A tagging gun needs a thin rod that pushes plastic T-bars, 1.1 mm thick, through a hollow needle.

- A plastic carriage will be moulded round the last 3.4 mm of the rod, in a block 3.8 mm wide. The rod must not pull out or push through.
- From the carriage's front face the tip must reach 54.5 mm forward.
- The needle's bore is 1.4 mm, and the tip enters it at every shot.
- A guide steadies the rod. When the tip first meets a T-bar, 39.3 mm stands free between carriage and guide.
- Thrust: 12 N in use; about 215 N if the gun jams under a hard grip. It must not buckle.
- Stroke: 42 mm, up to 1,000 times a day.
- Quantity: 100,000 a year, made outside by a wire-parts supplier.

Buckling and the needle's bore settle the diameter between them. At 1.2 mm the rod has 0.1 mm of clearance all round. Over 39.3 mm, fixed at the carriage and guided at the other end, it buckles at about 280 N by Euler's formula, against 215 N in a jam.

The length is 54.5 + 3.4 = 57.9 mm. A head 2.2 mm across and 0.8 mm thick at the rear locks the rod into the moulded carriage. That is 1.83 wire diameters, which soft C45 takes in one blow but hard spring wire would split on. So the rod is headed from annealed C45 wire, then hardened to 48 HRC and straightened. Hardening helps it spring back if it is bowed.

A 0.25 mm chamfer leads the tip into the needle.

The model, in CadQuery:

```python
"""Push rod, its tip toward -X. The origin is on its axis, 12 mm behind the front face of the carriage, here called the slider."""

import cadquery as cq

ROD_D = 1.2
ROD_TIP = 23.5
ROD_CHAMFER = 0.25
ROD_HEAD = (2.2, 0.8)
ROD_SEAT = 3.4
SLIDER_AT = (90, 0)
SLIDER_NOSE = 12
ROD_LENGTH = SLIDER_AT[0] - SLIDER_NOSE + ROD_SEAT - ROD_TIP

end = ROD_SEAT - SLIDER_NOSE
head = cq.Workplane("YZ", origin=(end, 0, 0)).circle(ROD_HEAD[0] / 2).extrude(-ROD_HEAD[1])
rod = (
    cq.Workplane("YZ", origin=(end, 0, 0))
    .circle(ROD_D / 2)
    .extrude(-ROD_LENGTH)
    .faces("<X")
    .edges()
    .chamfer(ROD_CHAMFER)  # leads the tip into the needle
    .union(head)
)

result = rod
```
